This is the fixed half of a telescopic intake, 4,000 a year, through which a bottle-top pump draws from floors 170 to 220 mm below the bottle's rim. All depths count from that rim: the upper end is pushed into a socket whose floor lies at 1 mm and which grips at 5.9 mm diameter, and the lower end takes a sealing gland with a 4.49 mm shank and a head 3 mm long. A sliding outer tube, 132 mm long with a 7 mm bore, runs on the gland and is guided by a 6.2 mm lip at its top; its lower end is cut slanting, 3.1 mm higher on one side, and the gland must stay inside it. The tube stands in water, ethanol, acid or alkali at 15 to 40 °C, under suction of less than 1 bar.

A straight tube that stands in the reagent can be cut from extruded stock. FEP resists all the liquids named and is clear, so air bubbles show.

The outside is 6 mm. That is 0.1 mm tight in the socket and leaves 0.1 mm all round in the outer tube's lip. The bore is 4.4 mm, 0.09 mm tight on the gland's shank. The 0.8 mm wall between them is ample for suction: even a full bar gives only 0.1 x 3 / 0.8 = 0.4 MPa.

The length is the real choice. At 155 mm the tube ends 156 mm below the rim and the gland at 159 mm. With the intake set to 170 mm, the short side of the slanted end is at 167 mm, so the gland is still 8 mm inside. With the intake at 220 mm, the outer tube's top is at 88 mm, and 68 mm of overlap keeps the two in line.

The part in OpenSCAD (millimetres):

```openscad
// Inner intake tube, upright. Its lower end lies at z = 0, which is 156 mm below the bottle's rim;
// inner_z gives the heights of its two ends from that rim.

$fn = 96;

inner_d = 6;
inner_wall = 0.8;
inner_z = [-156, -1];
eps = 0.01;

outside = inner_d;
bore = inner_d - 2 * inner_wall;
height = inner_z[1] - inner_z[0];

difference() {
    cylinder(d = outside, h = height);
    translate([0, 0, -eps])
        cylinder(d = bore, h = height + 2 * eps);
}
```
